- Holds one side of a drone's battery hatch shut, and frees it when finger and thumb pinch the hatch's two sides.
- Datum: top inner edge of the fixed rim, with x outboard and z up. The rim is 2 mm thick and its edge is straight for 40 mm.
- The fuselage skin lies about 14 mm outboard of that edge.
- The hatch leaves a notch 41 mm long, with its roof at z 11. There the clip is bonded to the hatch and to a springy bow, which lets it move inboard under a pinch of about 10 N and brings it back.
- Suction lifts each side with up to 4 N.
- The hatch must close by being pressed down.
- Outdoors, wet, used with gloves.
- 200 a year.

The clip has to give a gloved finger something to push and turn that push into the release of a hook. Sintered nylon makes the bar and hook in one piece without a mould, and is tough enough to be snapped daily.

The finger bar is 40 mm long and 13 mm wide. It ends 22 mm outboard of the rim's edge, so about 8 mm stands proud of the skin. Its underside is 0.2 mm above the rim's level, so it slides freely.

A 2 mm arm reaches inboard to a leg 14 mm wide and 1.4 mm thick. The leg's barb reaches 1.2 mm under the rim, with 0.1 mm of play below it. A sloped face under the barb pushes the clip inboard as the hatch goes down. The barb's upper face is flat, so suction can't cam it out. The bow does the springing, so the leg need not flex.

The model, in FreeCAD:

```python
"""Hatch clip. A finger bar with a sprung hook that catches under the rim; x points outward from the rim's edge."""

import FreeCAD as App
import Part
from FreeCAD import Vector

PLATE = 2
CLIP_LENGTH = 40
CLIP_HEIGHT = 11

# finger bar, rounded along its length
bar = Part.makeBox(13, CLIP_LENGTH, CLIP_HEIGHT - 0.2, Vector(9, -CLIP_LENGTH / 2, 0.2))
long_edges = [e for e in bar.Edges if abs(e.Length - CLIP_LENGTH) < 1e-6]
bar = bar.makeFillet(1.5, long_edges)

# sprung hook
points = [
    (11, CLIP_HEIGHT),
    (-1.4, CLIP_HEIGHT),
    (-1.4, -6),
    (-0.6, -6),
    (1.2, -2.7),
    (1.2, -PLATE - 0.1),
    (0, -PLATE - 0.1),
    (0, CLIP_HEIGHT - 2),
    (11, CLIP_HEIGHT - 2),
]
profile = Part.makePolygon([Vector(x, -7, z) for x, z in points + points[:1]])
hook = Part.Face(profile).extrude(Vector(0, 14, 0))

clip = bar.fuse(hook).removeSplitter()

result = clip
Part.show(result)
```
